- Runs along the right edge of a delivery robot's body frame, ties the floor bearers together and carries the lower side panels.
- Datum: the frame's rear end, at the underside of the cargo floor, in the panels' inner plane.
- Five bearers, 25 mm square aluminium tubes with tops at the datum's height, are welded to it at 38, 290, 525, 690 and 926.5 mm. Their length follows the sill.
- A 2 mm bulkhead, notched to suit, crosses at 231 mm.
- Panel screws enter from outside, 14 mm below the datum: M4 at 12, 113 and 216 mm; M5 at 258, 478, 748 and 878 mm.
- Load: up to 375 N down at a bearer's end. The box above takes the bending along the body.
- Nothing may stand outside the panels' plane.
- Damp, with some spray.
- 30 a year.

An angle does both jobs. Its foot lies under the bearers and carries their ends while they are welded; its upright leg covers all but 1 mm of their open ends and gives the panels a flat face. A closed tube would do the same, but nuts couldn't be pressed in from inside.

The stock is 25 x 25 x 3 mm in 6063, which welds to the bearers, sawn to 939 mm so that it ends flush with the front one. With the foot 3 mm thick, its underside lies 28 mm below the floor and the leg stops 3 mm short of it. The floor therefore rests on the bearers and not on the sill.

A thread in 3 mm of aluminium would soon strip under panels that come off for service. Seven holes take clinch nuts instead, 5.4 mm for M4 and 6.4 mm for M5. All sit midway up the leg's free height and clear of the bearers.

The model, in CadQuery:

```python
"""Right sill: x to the robot's right, y forward, z up.

The origin lies 58 mm ahead of the brief's datum and 28 mm below it, at the height of the foot's underside."""

import cadquery as cq

CLINCH = {3: (4.2, 6.3, 1.5), 4: (5.4, 7.9, 2), 5: (6.4, 8.7, 2), 6: (8.7, 11, 4)}  # shank, body, height
END = "XZ"  # sketches in x and z, drawn out toward -y
TUBE = 25
SILL_Z, SILL_WALL, SILL_Y = 432, 3, (-58, 881)
SILL_SCREW_Z = 446
CHEEK_SCREW_Y = (-46, 55, 158)
SKIRT_SCREW_Y = (200, 420, 690, 820)


def holes(places, d, depth=12):
    """Holes along x that reach depth to either side of each place."""
    return cq.Workplane("YZ").pushPoints(places).circle(d / 2).extrude(depth, both=True)


SILL = [(0, 0), (0, TUBE), (-SILL_WALL, TUBE), (-SILL_WALL, SILL_WALL), (-TUBE, SILL_WALL), (-TUBE, 0)]


def make_right_sill():
    angle = (
        cq.Workplane(END, origin=(0, SILL_Y[1], 0))
        .polyline(SILL)
        .close()
        .extrude(SILL_Y[1] - SILL_Y[0])
    )
    for d, ys in ((4, CHEEK_SCREW_Y), (5, SKIRT_SCREW_Y)):
        angle = angle.cut(holes([(y, SILL_SCREW_Z - SILL_Z) for y in ys], CLINCH[d][0], 5))
    return angle


result = make_right_sill()
```
